A carved bird is led along a slot in a platform by an upright rod on a rocking lever. Design that rod. Heights are along it, from the floor of the hole that takes it.

- **Lever:** a 1.25 mm hole, 8 mm deep.
- **Slot:** 2.1 mm wide, between lever and bird.
- **Bird:** an acetal socket with a 1.3 mm bore starts at 17.9 mm. From 24.2 mm up to the bird's roof at 27.9 mm it opens into a recess 5 mm across, partly filled by a dog. The bird rises and falls by about 0.6 mm in all as it goes.

The bird must swivel and slide freely on the rod, but not come off. The rod must also meet the dog at each end of a 156 degree turn. The bird's drag is below 0.03 N. The piece is for display indoors, and we need 120 rods a year.

One piece of wire can do all three jobs: lead the bird, keep it on and stop its turn. It is 1.2 mm brass wire, which slides in the 1.3 mm bore and has 0.45 mm on each side in the slot.

The top is bent over at right angles to a hook, on a centreline radius of 1.8 mm with 0.3 mm of straight after it. It reaches 2.1 mm from the axis: too far to pass the bore, and with its corners just over 0.3 mm inside the recess wall. Its side meets the dog at either end of the turn.

The straight part is 24.6 mm long, so the bend starts just above the recess floor. The hook's top lies at 27.0 mm, 0.9 mm under the roof, which leaves room for the rise and fall.

The drag hardly loads it, but a knock can: 4 N on the bird, about 15 mm above the lever, gives 350 MPa and bends it. That is the price of the narrow slot. The hook is bent on a long length and trimmed after.

CAD program (CadQuery, mm):

```python
"""Bird rod. The hook points along +x."""

import cadquery as cq

FINE_LEAD = 0.15
ROD_D = 1.2  # about 4 N on a bird bends it
ROD_L = 24.6
HOOK_R, HOOK_L = 1.8, 0.3  # the top is bent over inside the bird: it keeps the bird on, and stops its turn

path = (
    cq.Workplane("XZ")
    .moveTo(0, 0)
    .lineTo(0, ROD_L)
    .tangentArcPoint((HOOK_R, ROD_L + HOOK_R), relative=False)
    .lineTo(HOOK_R + HOOK_L, ROD_L + HOOK_R)
)

rod = (
    cq.Workplane("XY")
    .circle(ROD_D / 2)
    .sweep(path)
    .faces("<Z or >X")
    .edges()
    .chamfer(FINE_LEAD)
)

result = rod
```
